A lifting gearmotor lies level on a steel bed and must be held by its output flange. One per robot, 300 robots a year.

Datum: the gearbox's axis, 32 mm above the bed.
- Gearbox flange 80 mm across, with a 60 mm pilot, 3 mm high, and four M6 threads on a 70 mm circle at 45°.
- The bed has a window under the gearbox, 76 mm wide and centred on the axis. It ends 7 mm in front of the flange.
- A twin chain sprocket sits on the output shaft, with a pitch circle of 39.8 mm. Its two chains run off to opposite sides, 15 and 31 mm in front of the flange. The nearer chain's pins sweep a plane 8.25 mm in front of the flange, and that chain passes over the flange screws. With the payload off centre, the farther chain takes up to 72% of the torque.
- On the nearer chain's side the bed has a slot for it, from 49 mm off the axis outward. The slot's edge lies 6.5 mm in front of the flange.
- Output torque up to 90 N·m; gearbox and motor weigh 4.2 kg and hang behind the flange.
- The pilot must sit square and without play.

The 8.25 mm in front of the flange decides this part. A 6.35 mm plate leaves 1.9 mm to the chain's pins, so no screw head may stand out. The four M6 screws are countersunk: the heads go 3.4 mm deep and leave 2.9 mm of plate under them. Toward the axis the countersinks break 1.7 mm into the pilot's bore, but only in the 1.7 mm next to the front face. The pilot, 3 mm high, keeps a whole seat, and the heads keep nine tenths of theirs.

S235 welds straight to the bed. The two feet reach from 35 to 66 mm on each side of the axis and bear on the bed beyond its window. Their middles are about 100 mm apart, so 90 N·m becomes 0.9 kN up on one and down on the other.

The chains add to that. At 90 N·m and with the payload off centre, they pull 3.25 and 1.27 kN to opposite sides. The difference of 2 kN, 32 mm above the bed, adds 63 N·m and brings the feet to 1.5 kN. The pulls also twist the plate about the upright by 75 N·m, or 0.7 kN across each foot. At a lever of 32 mm that makes 23 N·m and about 120 MPa in a section of 28 × 6.35 mm, half of what S235 yields at.

The nearer chain's slot leaves 0.15 mm of bed in front of one foot, over 17 of its 28 mm, and no fillet fits there. That foot, at +x in the program, is still drawn square: its lower edge must be bevelled on the gearbox's side and welded through from there. A weld from one side pulls the plate toward the gearbox, so the plate stays clamped to a square block until it is cold, and is then checked for square.

A plate that ended at bed level would leave half a millimetre under the lower countersinks. The middle therefore dips 9 mm into the window, 70 mm wide in a gap of 76. Above the feet the outline tapers to the top. The blank is laser cut, and the 60 mm pilot seat is then bored.

The part in OpenSCAD (millimetres):

```openscad
// Gearbox plate. About the gearbox's axis; it stands on the bed, and its middle dips through the bed's window.

$fn = 96;
eps = 0.01;

THICK = 6.35;
CLEAR = 6.6;  // M6

function ring(d, count, first = 0) =
    [for (k = [0 : count - 1]) let (a = first + 360 * k / count) d / 2 * [cos(a), sin(a)]];

BED_Z = 156;
DRIVE_Z = 188;

function unit(v) = v / norm(v);

// The points of one corner at p, between its neighbours a and b, rounded to r.
function corner(a, p, b, r) =
    r == 0 ? [p] :
    let (
        u = unit(a - p),
        v = unit(b - p),
        half = acos(u * v) / 2,
        centre = p + unit(u + v) * r / sin(half),
        start = p + u * r / tan(half) - centre,
        from = atan2(start.y, start.x),
        sweep = sign(cross(p - a, b - p)) * (180 - 2 * half),
        steps = ceil($fn * abs(sweep) / 360)
    )
    [for (k = [0 : steps]) let (t = from + sweep * k / steps) centre + r * [cos(t), sin(t)]];

// A polygon with round corners; the third number in a point is that corner's own radius.
module outline(points) {
    n = len(points);
    xy = [for (p = points) [p.x, p.y]];
    polygon([
        for (i = [0 : n - 1])
            each corner(xy[(i + n - 1) % n], xy[i], xy[(i + 1) % n], points[i][2])
    ]);
}

// The corners of a whole outline from those of its right half.
function mirrored(half) =
    concat(half, [for (i = [len(half) - 1 : -1 : 0]) [-half[i].x, half[i].y, half[i][2]]]);

// A through hole with a 90 degree countersink in the top face.
module countersink_hole(d, sink) {
    depth = (sink - d) / 2;
    translate([0, 0, -eps])
        cylinder(d = d, h = THICK + 2 * eps);
    translate([0, 0, THICK - depth])
        cylinder(r1 = d / 2, r2 = sink / 2 + eps, h = depth + eps);
}

DRIVE_HOLES = ring(70, 4, 45);
DRIVE_PILOT = 60;
DRIVE_SINK = 13.44;

foot = BED_Z - DRIVE_Z;

difference() {
    linear_extrude(THICK)
        difference() {
            outline(mirrored([[35, -41, 3], [35, foot, 0], [66, foot, 0], [66, -12, 8], [36, 40, 10]]));
            circle(d = DRIVE_PILOT, $fn = 192);
        }
    for (p = DRIVE_HOLES)
        translate(p)
            countersink_hole(CLEAR, DRIVE_SINK);
}
```
